Behind each thigh of a toy robot runs a link that keeps the boot level while the leg swings 15 degrees each way. The same piece serves both legs, so we need 200,000 a year.

Take the upper pin as the datum. It is 6.4 mm across and 5.2 mm long. The lower pin, 4.8 mm across, is 46 mm below and 6 mm behind, between two boot faces 5.4 mm apart.

Between 10 and 28 mm below the upper pin, the link passes inside the hollow thigh. The inner face of the thigh's rear wall is about 2 mm behind the upper pin at the top of that stretch and 3.5 mm behind it lower down.

The worst load comes from a 30 N push on the sole, which puts up to 228 N along the link, in pull or push. The pins are ABS, and nobody will ever oil them.

A straight bar won't do: near the bottom of the thigh's closed stretch its middle would already lie in the wall. So the link bows forward, by about 5 mm from the line between its pins.

The bow turns the 228 N into bending. The bar is 6.6 x 4 mm, deep in the plane of the bow. Bending gives 1140 / 29 = 39 MPa and the direct load 228 / 26.4 = 9 MPa, together 48 MPa. Acetal yields at about 65 MPa, and it also runs dry on the ABS pins.

The eyes are 5 mm thick, which leaves 0.4 mm between the boot's faces. Each bore is 0.2 mm larger than its pin and has a lead-in on both sides, so the link goes on either way round. The eyes' walls are 1.4 mm.

It is injection moulded and parted in its middle. Being symmetrical about that plane, it fits both legs.

CAD program (build123d, mm):

```python
"""Rear link."""

import math
from functools import cache
from build123d import *

X, Y, Z = (1, 0, 0), (0, 1, 0), (0, 0, 1)
LEFT, RIGHT = 1, -1
SIDES = (LEFT, RIGHT)
DRAFT = 1.0
CLOSE_PLAY = 0.2
LEAD_IN = 0.3
HIP_Z = 141
KNEE_Y, KNEE_Z = 6, 95
LINK_SPAN = 13.5  # from the thigh's pivots to the rear link's
LINK_T, LINK_BAR, LINK_BOW = 5, (6.6, 4), ((11.2, 132), (12.2, 112.3))
LINK_PEG, LINK_PIN, LINK_RIM = 6.4, 4.8, 1.5  # the upper pin, the lower pin, and the eyes' wall with half the play


def spot(axis, u, v, h):
    """A point at h along an axis; u and v are the other two coordinates, in the order x, y, z."""
    return Vector(*{X: (h, u, v), Y: (u, h, v), Z: (u, v, h)}[axis])


def contour(points, axis, h, grow=0.0):
    """The edges of a closed outline through corners (u, v) or (u, v, radius), grown outward all round."""
    corners, edges = [Vector(p[0], p[1]) for p in points], []
    hand = math.copysign(1, sum(a.cross(b).Z for a, b in zip(corners, corners[1:] + corners[:1])))
    stations = []
    for k, (here, point) in enumerate(zip(corners, points)):
        before, after = here - corners[k - 1], corners[(k + 1) % len(corners)] - here
        come, go = before.normalized(), after.normalized()
        out_in, out_go = (Vector(w.Y, -w.X) * hand for w in (come, go))
        tip = here + (out_in + out_go) * (grow / (1 + out_in.dot(out_go)))
        turn = math.atan2(come.cross(go).Z, come.dot(go))
        if len(point) < 3 or abs(turn) < 0.02:
            stations.append([tip])
            continue
        half, convex = math.tan(abs(turn) / 2), math.copysign(1, turn * hand)
        r = max(min(point[2], 0.47 * min(before.length, after.length) / half) + grow * convex, 0.1)
        stations.append([tip - come * r * half, tip + (go - come).normalized() * r * (math.hypot(1, half) - 1), tip + go * r * half])
    stations = [[spot(axis, p.X, p.Y, h) for p in station] for station in stations]
    for station, following in zip(stations, stations[1:] + stations[:1]):
        if len(station) == 3:
            edges.append(Edge.make_three_point_arc(*station))
        edges.append(Edge.make_line(station[-1], following[0]))
    return edges


def walled(rims):
    """The solid between outlines that have the same corners."""
    walls = [Face(Wire.make_polygon((a @ 0, a @ 1, b @ 1, b @ 0))) if a.geom_type == GeomType.LINE else Face.make_surface_from_curves(a, b) for foot, top in zip(rims, rims[1:]) for a, b in zip(foot, top)]
    return Solid(Shell([Face(Wire(rims[0])), *walls, Face(Wire(rims[-1]))]))


def prism(points, axis, start, end, draft=DRAFT, grow=0.0, bevel=0.0):
    """An outline drawn out along an axis; it narrows from start to end by the draft, and its end may be bevelled."""
    foot = contour(points, axis, start, grow)
    if not draft:
        return Solid.extrude(Face(Wire(foot)), Vector(axis) * (end - start))
    grow -= abs(end - start) * math.tan(math.radians(draft))
    tops = [(end - math.copysign(bevel, end - start), grow), (end, grow - bevel)] if bevel else [(end, grow)]
    return walled([foot, *(contour(points, axis, *top) for top in tops)])


def strip(line, width, r=30):
    """The outline of a band along a line."""
    ends = [Vector(*p) for p in line]
    ways = [(ends[min(k + 1, len(ends) - 1)] - ends[max(k - 1, 0)]).normalized() for k in range(len(ends))]
    side = lambda s: [((p := e + Vector(w.Y, -w.X) * s * width / 2).X, p.Y, *([r] if 0 < k < len(ends) - 1 else [])) for k, (e, w) in enumerate(zip(ends, ways))]
    return side(1) + side(-1)[::-1]


def post(axis, u, v, start, end, d, draft=0.0):
    """A round post or hole along an axis, d across at its start; it widens toward its end by the draft."""
    at = Plane(spot(axis, u, v, start), z_dir=Vector(axis) * (end - start))
    length = abs(end - start)
    return Solid.make_cone(d / 2, d / 2 + length * math.tan(math.radians(draft)), length, at) if draft else Solid.make_cylinder(d / 2, length, at)


def seat_hole(axis, u, v, start, end, d, lead=LEAD_IN, draft=0.0):
    """A hole for a pin or peg, with a lead-in at its start."""
    way, narrow = math.copysign(1, end - start), abs(end - start) * math.tan(math.radians(draft))
    return turned(((d / 2 + lead, start), (d / 2, start + way * lead), (d / 2 - narrow, end)), axis, u, v)


def turned(profile, axis, u=0.0, v=0.0):
    """A body of revolution from corners (radius, place along the axis) or (radius, place, edge radius), closed along the axis."""
    corners = [*profile, *((0, p[1]) for p in (profile[-1], profile[0]) if p[0])]
    spun = Solid.revolve(Face(Wire(contour(corners, Y, 0))), 360, Axis.Z)
    return spun.moved(Plane(spot(axis, u, v, 0), x_dir=spot(axis, 0.6, 0.8, 0), z_dir=axis).location)


@cache
def make_rear_link():
    """With the thigh it makes a parallelogram, which keeps the boot level.
    The upper pin lies along x at y = 13.5, z = 141; y points back and z up."""
    eyes = ((LINK_SPAN, HIP_Z), (KNEE_Y + LINK_SPAN, KNEE_Z))
    with BuildPart() as link:
        add(prism(strip((eyes[0], *LINK_BOW, eyes[1]), LINK_BAR[0], 12), X, -LINK_BAR[1] / 2, LINK_BAR[1] / 2, 0))
        for (y, z), pin in zip(eyes, (LINK_PEG, LINK_PIN)):
            add(post(X, y, z, -LINK_T / 2, LINK_T / 2, pin + 2 * LINK_RIM))
            add([seat_hole(X, y, z, s * LINK_T / 2, 0, pin + CLOSE_PLAY) for s in SIDES], mode=Mode.SUBTRACT)
    return link.part


result = make_rear_link()
```
